Closes the top of a hand-held sealing head and carries its push button. Datum: the head's axis, with z 0 at the joint with the grip, in mm.
- Grip: 39 outside and 34.6 inside at the joint; bosses for 2.9 tapping screws at (0,±13).
- Button: snaps into a round 14 mm hole, with a bezel 18 across, a barrel 14 deep below the panel's top and two solder tags, at (0,±3), that reach 20 below it; stands 5 above the panel; pressed with about 4 N.
- Cable: enters from -x on the joint plane. Its soft neck, 11 square, spans x -18 to -14, between collars 16 wide, 11 high and 3 thick; 60 N pull or push.
- Loose cores fill the grip and must not be pinched in closing.
- The palm may press with 50 N.
- Height above the joint, button included: 25 at most.
- Make 20,000 a year.

The height follows from the stack under the thumb. The barrel reaches 14 mm down and the cable's neck 5.5 mm up. A cap 20 mm high leaves 0.5 mm between those levels, so the cable's cores can run in below the barrel. They must turn down into the grip within 9 mm, before the button's tags, which reach the joint. With the button's 5 mm on top, the cap takes up all of the 25 mm allowed.

ABS V0 is injection moulded with 2.2 mm walls and 2° of draft outside. The top carries the 14 mm hole. A notch in the rim presses on the neck's upper half, 5.25 mm above the joint, and ribs beside it back the inner collar.

Two screws sit at the bottom of deep wells, beside the bezel, and clamp the cap through 2 mm floors.

Closing is the risk, since a cap that slides sideways could shear a core. Four ribs, 1 mm thick, therefore reach 3 mm below the joint with 0.15 mm of play inside the grip. Their bevelled ends find the bore first and lead the cap straight down.

The part in FreeCAD (millimetres):

```python
"""Grip cap. The joint with the grip, z 0 in the brief, lies here at z = GRIP_Z = 85."""

import math
import FreeCAD as App
import Part
from FreeCAD import Vector

CLEAR = 3.4
NECK, NECK_L, COLLAR_W, COLLAR_T, SQUEEZE = 11, 4, 16, 3, 0.5
HEAD_WALL = 2.2
GRIP_R, GRIP_Z, CAP_H, SEAT_X = 19.5, 85, 20, -14  # the cable enters below the trigger's barrel; the relief's inner collar bears at SEAT_X
LIP_H = 3
CAP_SCREWS = 13, 2, 90  # radius, count, first angle
CAP_GUIDES, CAP_GUIDE, CAP_PLAY = (16.5, 4, 45), (3, 1), 0.15
BUTTON_HOLE = 14


def polar(shape, radius, count, first):
    """Copies of the shape, spread evenly on a circle about z and turned with it."""
    moved = shape.translated(Vector(radius, 0, 0))
    return [moved.rotated(Vector(0, 0, 0), Vector(0, 0, 1), first + i * 360 / count) for i in range(count)]


def pin(r, start, end, draft=1.0):
    """A cone about z with radius r at height start, widening toward end by the draft."""
    height = abs(end - start)
    wide = r + height * math.tan(math.radians(draft))
    base, way = Vector(0, 0, start), Vector(0, 0, end - start)
    return Part.makeCone(r, wide, height, base, way) if draft else Part.makeCylinder(r, height, base, way)


def block(width, length, start, end, draft=1.0):
    """A block with these sizes at height start, widening toward end by the draft."""
    more = abs(end - start) * math.tan(math.radians(draft))
    outlines = []
    for z, grow in ((start, 0), (end, more)):
        x, y = width / 2 + grow, length / 2 + grow
        outlines.append(Part.makePolygon([Vector(-x, -y, z), Vector(x, -y, z), Vector(x, y, z), Vector(-x, y, z), Vector(-x, -y, z)]))
    return Part.makeLoft(outlines, True, True)


def fillet_top(shape, top, r):
    """Round the edge that lies at height top."""
    return shape.makeFillet(r, [e for e in shape.Edges if abs(e.CenterOfMass.z - top) < 0.01])


def cable_seat(way):
    """The notch for the relief's neck and the flat for its outer collar: below the seam in the grip, above it in the cap."""
    floor = GRIP_Z + way * (NECK - SQUEEZE) / 2
    neck = block(NECK_L + 2, NECK, floor, GRIP_Z).translated(Vector(SEAT_X - NECK_L / 2, 0, 0))
    collar = block(COLLAR_T, COLLAR_W + 1, floor, GRIP_Z).translated(Vector(SEAT_X - NECK_L - COLLAR_T / 2, 0, 0))
    return neck.fuse(collar).removeSplitter()


def seat_cheeks(start, end):
    """Two ribs beside the notch, on which the relief's inner collar bears."""
    cheek = block(NECK_L - 0.2, 3, start, end, 0.6)
    return [cheek.translated(Vector(SEAT_X - NECK_L / 2, s * (NECK / 2 + 1), 0)) for s in (-1, 1)]


def cap_outside():
    top = GRIP_Z + CAP_H
    cap = fillet_top(pin(GRIP_R, GRIP_Z, top, -2), top, 1.5)
    cap = cap.cut(pin(BUTTON_HOLE / 2, top, top - HEAD_WALL - 1, 0))
    for hole in (pin(3, GRIP_Z + 2, top), pin(CLEAR / 2, GRIP_Z, GRIP_Z + 2, 0)):
        cap = cap.cut(polar(hole, *CAP_SCREWS))
    return cap


def cap_room():
    top = GRIP_Z + CAP_H - HEAD_WALL
    room = fillet_top(pin(GRIP_R - HEAD_WALL, GRIP_Z, top, -2), top, 0.6)
    room = room.cut(seat_cheeks(GRIP_Z, GRIP_Z + CAP_H))
    room = room.fuse(cable_seat(1)).removeSplitter()
    return room.cut(polar(pin(4.8, GRIP_Z, GRIP_Z + CAP_H), *CAP_SCREWS))


def cap_guides():
    """Ribs whose bevelled ends lead the cap straight down into the grip, so that it can't slide across the cores and shear them."""
    guides = pin(GRIP_R - HEAD_WALL - CAP_PLAY, GRIP_Z, GRIP_Z - LIP_H, -10)
    guides = guides.fuse(pin(GRIP_R - HEAD_WALL / 2, GRIP_Z, GRIP_Z + CAP_H - HEAD_WALL / 2, -2))
    rib = block(*CAP_GUIDE, GRIP_Z - LIP_H, GRIP_Z + CAP_H, 0.55)
    return guides.common(Part.makeCompound(polar(rib, *CAP_GUIDES)))


result = cap_outside().cut(cap_room()).fuse(cap_guides()).removeSplitter()
Part.show(result)
```
